Forty thin wires run forward off a moving tray and hang down in front of a fixed guard. A cover on the tray must lead them across the gap. Heights count from the tray's underside, and x from the track's middle.

- The tray is 340 mm long. Its front face is at x = 6 and its deck 17 mm up.
- A support bar, also 17 mm high, spans x = 9.5 to 19.5. It has M3 threads at x = 14.5: one in the middle and one 142 mm to either side.
- Tray and bar stand on a plate whose top is at height 0. It reaches forward to x = 42 and takes up the middle 76 mm of the length.
- The guard's outer face is at x = 102 up to height -25. It then slopes back to x = 82 at height -5.
- The wires must leave outside the guard's face and meet no sharp bend.
- Flat end plates close both ends from inside and stay there.
- A hand may press with 150 N at x = 84.

The wires need one smooth path from deck to guard, so the cover is a single 1.5 mm sheet rolled at its front to a 20 mm outside radius. Its front face stands at x = 104, 2 mm outside the guard. Its edge hangs to -13, 8 mm below the guard's top, so the wires drop outside the guard.

At the rear, a flange folded down almost to the tray's underside closes the joint, 0.3 mm from the tray. The flange is folded first and the front rolled after it. It ends at height 0.5, clear of the plate under the bar. At height 0 it would have no gap there, and one folded 0.2 mm too long would hold the cover off the bar. Three 3.4 mm holes take the screws.

I choose 304 stainless, so that it does not rust where wires rub the powder coat away. The hand's push acts 64.5 mm in front of the bar: 9.7 N·m. If 130 mm of the length carries it, the stress is about 200 MPa, close to the 210 MPa at which 304 may start to yield. That load has to be tried on the first cover.

The part in build123d (millimetres):

```python
"""Cover."""

from build123d import *

CLEAR = {2.5: 2.9, 3: 3.4, 4: 4.5, 5: 5.5, 6: 6.6}
SHEET = 1.5
TRAY_FRONT = 6
TRAY_L = 340
DECK_T = 17
COVER_FACE, COVER_R, COVER_DROP, COVER_GAP = 104, 20, 31.5, 0.3
FLANGE_END = 0.5  # clear of the plate under the bar, so that the cover lies on the bar
COVER_H = DECK_T + SHEET
COVER_PATH = [(COVER_FACE, COVER_H - COVER_DROP), (COVER_FACE, COVER_H), (TRAY_FRONT + COVER_GAP, COVER_H), (TRAY_FRONT + COVER_GAP, FLANGE_END)]
COVER_RADII = (COVER_R - SHEET, SHEET)
COVER_SCREW_X, COVER_SCREW_YS = 14.5, (-142, 0, 142)
UNDER = (Align.CENTER, Align.CENTER, Align.MAX)


def outline(points):
    """A polygon; a point's third number rounds that corner."""
    with BuildSketch() as sketch:
        area = sum(a[0] * b[1] - b[0] * a[1] for a, b in zip(points, points[1:] + points[:1]))
        Polygon(*[p[:2] for p in (points if area > 0 else points[::-1])], align=None)
        for x, y, radius in (p for p in points if len(p) == 3):
            fillet(sketch.vertices().sort_by_distance((x, y, 0))[0], radius)
    return sketch.sketch


def folded(path, t, radii=None):
    """The section of a bent sheet that lies to the left of path."""
    ways = [(Vector(b) - Vector(a)).normalized() for a, b in zip(path, path[1:])]
    one, other = [], []
    for k, (point, a, b) in enumerate(zip(path, ways[:1] + ways, ways + ways[-1:])):
        across = Vector(point) + Vector(-a.Y - b.Y, a.X + b.X) * (t / (1 + a.dot(b)))
        rounds = [(), ()]
        if 0 < k < len(path) - 1:
            r = radii[k - 1] if radii else t
            rounds = [(r + t,), (r,)] if a.cross(b).Z > 0 else [(r,), (r + t,)]
        one.append((*point, *rounds[0]))
        other.append((across.X, across.Y, *rounds[1]))
    return outline(one + other[::-1])


def drilled(d, depth):
    Cylinder(d / 2, depth, align=UNDER, mode=Mode.SUBTRACT)


with BuildPart() as cover:
    extrude(Plane.XZ * folded(COVER_PATH, SHEET, COVER_RADII), TRAY_L / 2, both=True)
    with Locations([(COVER_SCREW_X, y, COVER_H) for y in COVER_SCREW_YS]):
        drilled(CLEAR[3], SHEET)

result = cover.part
```
